- Hinge pin for a small plastic door, opened by hand a few times a day with about 5 N.
- Distances are from the middle of the hinge. Two steel walls, 1.2 mm thick, have their outer faces at 34.5 mm on each side, with 3.2 mm holes.
- Just inside the walls, the door's two lugs have 3.2 mm holes. Their inner faces are at 31.3 mm.
- The pin goes in from the left once the door is in place. It must not wander out, and it must come out again for service.
- Free length: 44 mm to the left of the middle, where the case's cover stands. The cover is off whenever the pin goes in or comes out, and that side is then open.
- Dry, indoors, next to coated steel.
- 1,500 a year.

At 5 N strength is no issue, so the pin is 3 mm bright bar in free-cutting steel, cut and grooved on a lathe and zinc-plated against rust. In the 3.2 mm holes it turns freely.

It is 74 mm long and stands 2.5 mm out of each wall, so it can't drop out of a hole within its end play. The ends have 0.4 mm chamfers to find the four holes.

Two grooves, 2.3 mm at the root and 0.65 mm wide, take standard DIN 6799 clips. They start 30.2 mm from the middle, which puts a clip just inside each lug with about 0.5 mm of play. The clips are reached through the open door, and the pin needs no head. Both ends are alike, so it can't be fitted the wrong way round.

The part in CadQuery (millimetres):

```python
"""Door pin."""

import cadquery as cq

COVER_T = 1.2
DOOR_GAP = 0.3
DOOR_PIN_D = 3
DOOR_LUG_T = 1.8
LINER_W = 69
DOOR_LUG_PITCH = LINER_W - 2 * (COVER_T + DOOR_GAP) - DOOR_LUG_T
DOOR_PIN_L, DOOR_CLIP, DOOR_CLIP_Z = LINER_W + 5, (2.3, 6, 0.6), (DOOR_LUG_PITCH - DOOR_LUG_T) / 2 - 1  # a clip inside each lug: groove, outside, thick
CLIP_PLAY = 0.05
PIN_LEAD = 0.4


def plain_pin(d, length, lead=PIN_LEAD):
    return cq.Workplane("XY").circle(d / 2).extrude(length / 2, both=True).faces("|Z").edges().chamfer(lead)


def grooved(shaft, root, start, width):
    """A shaft with a groove toward each end, which begins that far from its middle."""
    for z in (start, -start - width):
        shaft = shaft.cut(ring(root, 2 * root, width).translate((0, 0, z)))
    return shaft


def ring(bore, outside, height):
    return cq.Workplane("XY").circle(outside / 2).circle(bore / 2).extrude(height)


d = DOOR_PIN_D
length = DOOR_PIN_L
clip = DOOR_CLIP
start = DOOR_CLIP_Z

root, _, t = clip

result = grooved(plain_pin(d, length), root, start, t + CLIP_PLAY)
```
